One tray carries everything under a drone's canopy. Yearly need: 200.

Datum: floor top z = 0, centre line y = 0, x toward the tail.

- Frame plate at z = −4.5; M3 at (−40, ±16), (47, ±18.7).
- Battery 75 × 67 × 27 mm, 228 g, centred at x = −20.5, with 1 mm for swelling and a 14 mm strap at x = −26. Landing load 25 N.
- Power board 40 × 76 mm, underside z = 3, screws (44 and 76, ±34); no spray from below.
- Flight board on 1 mm soft washers, underside z = 4, M2 shoulder screws (−99, ±11), (−66, ±33).
- Satellite receiver 20 × 20 mm at (−70.5, 0), base z = 16. Radio 33 × 24 mm underneath, x = −78.
- Switch at (38, 44), slider downward, screws 15 mm apart.
- Canopy hooks, 10 mm wide, catch 2 mm below the floor top at (−30, ±45), (56, ±40).
- Belly screws from below: (−101, ±29).
- Arm wires rise at (30, ±28) and (28, 0).

With this many heights and fixings, a sheet would need a dozen brackets. At 200 a year a mould of this size is hard to repay, so the tray is printed in one piece from PA12 powder.

The floor is 2 mm thick. Two keels, 6 mm deep, stiffen it under the front half of the battery, and 6 mm fences hold the pack with its swelling room. Five windows save mass. Under the power board there are only pockets, which leave a 0.8 mm skin against spray.

Four feet reach down 4.5 mm to the frame. They are bored for metal sleeves, so the M3 screws clamp metal and the nylon does not creep. The flight board's posts take threaded inserts; the power board's are plain pilots for thread-forming screws. The inserts sit 1 mm below the posts' tops, where the screws' shoulders, 3 mm across and 4 mm long, seat on them. The inserts' 3 mm bores would leave these shoulders no play, so the top 1 mm of each is 3.4 mm wide.

The battery's front fence rises to carry the receiver's shelf at z = 16. Short outriggers reach out to the four canopy hooks, each with a notch 10.6 mm wide that also locates the canopy. The sides are cut in at x = 18 to 40 for the arm wires.

The part in CadQuery (millimetres):

```python
"""Tray. Carries the battery, both boards, the switch, the radio, the satellite receiver and the canopy; z = 0 is the top of its floor."""

from math import atan2, copysign, cos, degrees, hypot, radians, sin
import cadquery as cq

POD_CIRCLE = 293  # radius on which the three pods stand
ARM_Z = 165
ARM_SWEEP = 52  # front arms, from the nose
FRONT_REACH = 286.5  # from the folding axis to the pod
FOLD = 120
POD_X, POD_Y = -POD_CIRCLE / 2, POD_CIRCLE * sin(radians(60))
PIVOT_X, PIVOT_Y = POD_X + FRONT_REACH * cos(radians(ARM_SWEEP)), POD_Y - FRONT_REACH * sin(radians(ARM_SWEEP))
M2_CLEAR = 2.4
M2_PILOT = 1.8
INSERT_D = 3
INSERT_SINK, SHOULDER_CLEAR = 1, 3.4  # the flight board's 3 mm screw shoulders pass here and seat on the inserts
LIMITER_D = 5
LIMITER_HEAD_T = 0.8
LIMITER_SINK = 7.4
LIMITER_L = 2  # in the tray's feet and the belly's pads
PLATE_T, POST_D, POST_L = 1.5, 5, 20
DECK_Z = ARM_Z + POST_L / 2 + PLATE_T  # top of the upper plate
BOW_XS, NOSE_POST = (-13, 47), (-40, 16)  # posts
CABLE_X = 28
CABLE_SLOT = (17, 11)
SOCKET_D = 18.2
STOP_ALONG, STOP_ASIDE = 18, (SOCKET_D + POST_D) / 2  # set against the locked arm in the play of its screws
STOP_X = PIVOT_X - STOP_ALONG * cos(radians(ARM_SWEEP)) - STOP_ASIDE * sin(radians(ARM_SWEEP))
STOP_Y = PIVOT_Y + STOP_ALONG * sin(radians(ARM_SWEEP)) - STOP_ASIDE * cos(radians(ARM_SWEEP))
FOLDED = radians(180 - ARM_SWEEP - FOLD)
POST_Y = PIVOT_Y - (STOP_ASIDE - (BOW_XS[1] - PIVOT_X) * sin(FOLDED)) / cos(FOLDED)  # the rear posts stop the folded arms
POSTS = [(x, s * y) for x, y in (NOSE_POST, (BOW_XS[0], POST_Y), (BOW_XS[1], POST_Y), (STOP_X, STOP_Y)) for s in (-1, 1)]
SEAM_Z = 181
NOSE_SCREWS = [(-101, s * 29) for s in (-1, 1)]
FRONT_CATCH, REAR_CATCH = (-30, 45), (56, 40)  # their inner faces
CATCHES = [(x, s * y) for x, y in (FRONT_CATCH, REAR_CATCH) for s in (-1, 1)]
CATCH_W = 10
TRAY_T = 2
FENCE_T = 1.5
FENCE_H = 6
FOOT_D = 9.5
TRAY_OUTLINE = [(-103, 15), (-80, 28), (-68, 38), (18, 38), (18, 17), (40, 17), (40, 38), (80, 38)]
TRAY_WINDOWS = [(-52, 0, 10, 44), (-25, 0, 20, 44), (1, 0, 24, 56), (-69, 0, 10, 40), (-85, 0, 12, 16)]
TRAY_POCKETS, TRAY_SKIN = [(64.5, 0, 24, 58), (45.5, 0, 9, 24)], 0.8  # closed above, so that no spray reaches the power board from below
OUTRIGGER, NOTCH_PLAY, TRAY_EAR_D, TRAY_EAR_H, TRAY_EAR_ARM = (15, 14), 0.3, 5, 4.5, (3, 2.5)
SWITCH_AT = (38, 44)
SWITCH_SCREWS = 15
SWITCH_PAD = (26, 9)
SLIDER, SWITCH_TRAVEL = (3, 3, 6), 3
KEEL_Y, KEEL_H, KEEL_XS = 26, 6, (-78, -15)
BATTERY = (75, 67, 27)
BATTERY_X = -20.5
SWELL = 1
STRAP_X, STRAP_W, STRAP_T = -26, 14, 1
BOARD_Z = 184
BOARD_BOSS = 6
SOFT_BOSS_L = 7
POWER_HOLES = [(x, y) for x in (44, 76) for y in (-34, 34)]
FLIGHT_HOLES = [(x, s * y) for x, y in ((-99, 11), (-66, 33)) for s in (-1, 1)]
SHELF_Z = 197
RECEIVER = (20, 20, 7)
FENCE_X = BATTERY_X - BATTERY[0] / 2 - SWELL - FENCE_T
RECEIVER_X = FENCE_X - RECEIVER[0] / 2
UP = (True, True, False)


def both_sides(half, radius):
    """A floor whose outline is symmetric about the x axis, with round corners."""
    points = [(x, -y) for x, y in half] + half[::-1]
    return cq.Workplane("XY").polyline(points).close().extrude(-TRAY_T).edges("|Z").fillet(radius)


def rounded(points, along, across, radius):
    """Blocks as thick as the floor, with round corners."""
    return cq.Workplane("XY").pushPoints(points).rect(along, across).extrude(-TRAY_T).edges("|Z").fillet(radius)


length, width, _ = BATTERY
foot, boss = DECK_Z - SEAM_Z, BOARD_Z - SEAM_Z

# floor
tray = (
    both_sides(TRAY_OUTLINE, 2)
    .union(rounded([(x, y - copysign(4, y)) for x, y in CATCHES], *OUTRIGGER, 1))
    .union(rounded([(SWITCH_AT[0] + 1.5, SWITCH_AT[1])], *SWITCH_PAD, 2))
    .union(
        cq.Workplane("XY")
        .center(SWITCH_AT[0] + SWITCH_SCREWS / 2, SWITCH_AT[1] - SWITCH_PAD[1] / 2)
        .rect(11, SWITCH_PAD[1])
        .extrude(-TRAY_T)
    )
)
notches = (
    cq.Workplane("XY")
    .pushPoints([(x, y + copysign(4, y)) for x, y in CATCHES])
    .rect(CATCH_W + 2 * NOTCH_PLAY, 8)
    .extrude(-TRAY_T)
)
switch = (
    cq.Workplane("XY", origin=(*SWITCH_AT, 0))
    .rect(SLIDER[0] + SWITCH_TRAVEL + 1, SLIDER[1] + 1)
    .extrude(-TRAY_T)
    .rarray(SWITCH_SCREWS, 1, 2, 1)
    .circle(M2_CLEAR / 2)
    .extrude(-TRAY_T)
)
tray = tray.cut(notches).cut(switch)
for x, y, along, across in [*TRAY_WINDOWS, (CABLE_X, 0, *CABLE_SLOT)]:
    tray = tray.cut(rounded([(x, y)], along, across, 3))
for x, y, along, across in TRAY_POCKETS:
    tray = tray.cut(rounded([(x, y)], along, across, 3).translate((0, 0, -TRAY_SKIN)))

# keels, fences and the receiver's shelf
tray = (
    tray.pushPoints([(sum(KEEL_XS) / 2, s * KEEL_Y, -TRAY_T - KEEL_H) for s in (-1, 1)])
    .box(KEEL_XS[1] - KEEL_XS[0], TRAY_T, KEEL_H, centered=UP)
    .pushPoints([(BATTERY_X - 1, s * (width / 2 + SWELL + FENCE_T + 0.5)) for s in (-1, 1)])
    .box(length, FENCE_T, FENCE_H, centered=UP)
    .pushPoints([(BATTERY_X + length / 2 + SWELL + FENCE_T / 2, 0)])
    .box(FENCE_T, 28, FENCE_H, centered=UP)
    .pushPoints([(FENCE_X + FENCE_T / 2, 0)])
    .box(FENCE_T, RECEIVER[1] + 2, SHELF_Z - SEAM_Z, centered=UP)
    .pushPoints([(RECEIVER_X, 0, SHELF_Z - SEAM_Z - TRAY_T)])
    .box(RECEIVER[0], RECEIVER[1] + 2, TRAY_T, centered=UP)
)

# feet
feet = POSTS[:2] + POSTS[4:6]
tray = (
    tray.pushPoints(feet)
    .circle(FOOT_D / 2)
    .extrude(foot)
    .pushPoints(feet)
    .cboreHole(LIMITER_D, LIMITER_SINK, LIMITER_HEAD_T - foot - LIMITER_L)
)

# board bosses and nose ears
flight_tops = [(x, y, boss) for x, y in FLIGHT_HOLES]
tray = tray.pushPoints(POWER_HOLES).circle(BOARD_BOSS / 2).extrude(boss)
tray = tray.union(cq.Workplane("XY").pushPoints(flight_tops).circle(BOARD_BOSS / 2).extrude(-SOFT_BOSS_L))
for ear, post in zip(NOSE_SCREWS, FLIGHT_HOLES):
    dx, dy = post[0] - ear[0], post[1] - ear[1]
    tray = (
        tray.pushPoints([(ear[0] + dx / 2, ear[1] + dy / 2)])
        .slot2D(hypot(dx, dy) + TRAY_EAR_ARM[0], TRAY_EAR_ARM[0], degrees(atan2(dy, dx)))
        .extrude(TRAY_EAR_ARM[1])
    )
tray = (
    tray.pushPoints(NOSE_SCREWS)
    .circle(TRAY_EAR_D / 2)
    .extrude(TRAY_EAR_H)
    .pushPoints([(x, y, TRAY_EAR_H) for x, y in POWER_HOLES + NOSE_SCREWS])
    .hole(M2_PILOT)
    .pushPoints(flight_tops)
    .cboreHole(INSERT_D, SHOULDER_CLEAR, INSERT_SINK)
)

# strap
strap = cq.Workplane("XY", origin=(STRAP_X, 0, -TRAY_T)).rect(STRAP_W + 1, width + 2).extrude(-STRAP_T - 0.5)
strap_slots = (
    cq.Workplane("XY")
    .pushPoints([(STRAP_X, s * (width + STRAP_T) / 2) for s in (-1, 1)])
    .rect(STRAP_W + 1, STRAP_T + 0.6)
    .extrude(-TRAY_T - 1)
)

result = tray.cut(strap).cut(strap_slots)
```
